Visitors hold a bank or member card against a reception robot to identify themselves. This pad shows them where, by sight and by touch. Positions are from the pad's middle.

- It sits in an upright recess, 82.3 x 46.3 mm and 1 mm deep, in a plastic housing.
- A 13.56 MHz reader, 60 x 36 mm, lies centred behind the recess, behind 2 mm of plastic; nothing may shield it.
- A 5 mm indicator lamp without a flange, in fact 4.7 mm across and 3.3 mm high, shows through the pad, 35 mm to the right and 18 mm up. The housing has a 3 mm hole there for its leads.
- The card needs something to rest against while it is read.
- Fingers, card edges and daily wiping wear on it; there is no other load.
- 60 a year, in a colour that stands out from a white housing.

Metal would shield the reader, so the pad is plastic: PA12, printed, painted grey against the white housing. At 82 x 46 mm it leaves 0.15 mm all round in the recess for adhesive.

It is 3 mm thick, so it stands about 2 mm proud and can be found by hand, while the card stays only some 5 mm from the reader. The front edge has a 0.5 mm chamfer.

In the middle a field of 20 x 16 mm is sunk 0.8 mm as the target. Along its foot runs a ledge, 18 mm long and 4 mm wide, which rises 1 mm above the face: the card's edge rests there. Two grooves, also 0.8 mm deep, frame the field above and below. All these come with the print and need no second operation.

A 5 mm hole takes the lamp from the front, over the housing's hole for its leads. It lies 35 mm right of the middle and 13 mm below it, not 18 mm above it as in the brief.

Up there the card would hide the lamp while it is read: a bank card is 85.6 x 54 mm, and laid lengthwise on the ledge it covers the pad's full width from 8 mm below the middle upward. The hole's upper edge now lies 2.5 mm below the card. The housing's designer is asked to move the 3 mm hole 31 mm straight down, to stand behind the lamp; there it still passes the reader's side by 3.5 mm.

The card's middle lies 19 mm above the reader's, so before the pad is made, reading must be tried with a card in that place.

CAD program (FreeCAD, mm):

```python
"""Card pad, laid on its back: x to the right, y up and z toward the visitor, from the middle of its back."""

import FreeCAD as App
import Part
from FreeCAD import Vector

LEAD_IN = 0.5
PAD = (82, 46, 3)
PAD_LAMP = (35, -13)  # below the card's edge on the ledge, so that the card doesn't hide it


def block(xs, ys, zs):
    size = [b - a for a, b in (xs, ys, zs)]
    return Part.makeBox(*size, Vector(xs[0], ys[0], zs[0]))


def slot(x, y, z, length, d, depth):
    """A round-ended slot along x, from z up, with its middle at x, y."""
    r = d / 2
    a = length / 2 - r
    outline = Part.Wire([
        Part.LineSegment(Vector(x - a, y - r, z), Vector(x + a, y - r, z)).toShape(),
        Part.Arc(Vector(x + a, y - r, z), Vector(x + a + r, y, z), Vector(x + a, y + r, z)).toShape(),
        Part.LineSegment(Vector(x + a, y + r, z), Vector(x - a, y + r, z)).toShape(),
        Part.Arc(Vector(x - a, y + r, z), Vector(x - a - r, y, z), Vector(x - a, y - r, z)).toShape(),
    ])
    return Part.Face(outline).extrude(Vector(0, 0, depth))


width, height, thick = PAD
pad = block((-width / 2, width / 2), (-height / 2, height / 2), (0, thick))
pad = pad.makeChamfer(LEAD_IN, [e for e in pad.Edges if e.CenterOfMass.z > thick - 0.01])

# grooves above and below the touch field
depth = 0.8
floor = thick - depth
field = block((-10, 10), (-12, 4), (floor, thick))
field = field.makeFillet(1.5, [e for e in field.Edges if e.BoundBox.ZLength > depth / 2])
pad = pad.cut([slot(0, -18, floor, 74, 2, depth), slot(2, 12, floor, 40, 1, depth), field])

pad = pad.fuse(block((-9, 9), (-12, -8), (1, thick + 1)))  # ledge that the card is laid against
pad = pad.cut(Part.makeCylinder(5 / 2, thick, Vector(*PAD_LAMP, 0)))

result = pad.removeSplitter()
Part.show(result)
```
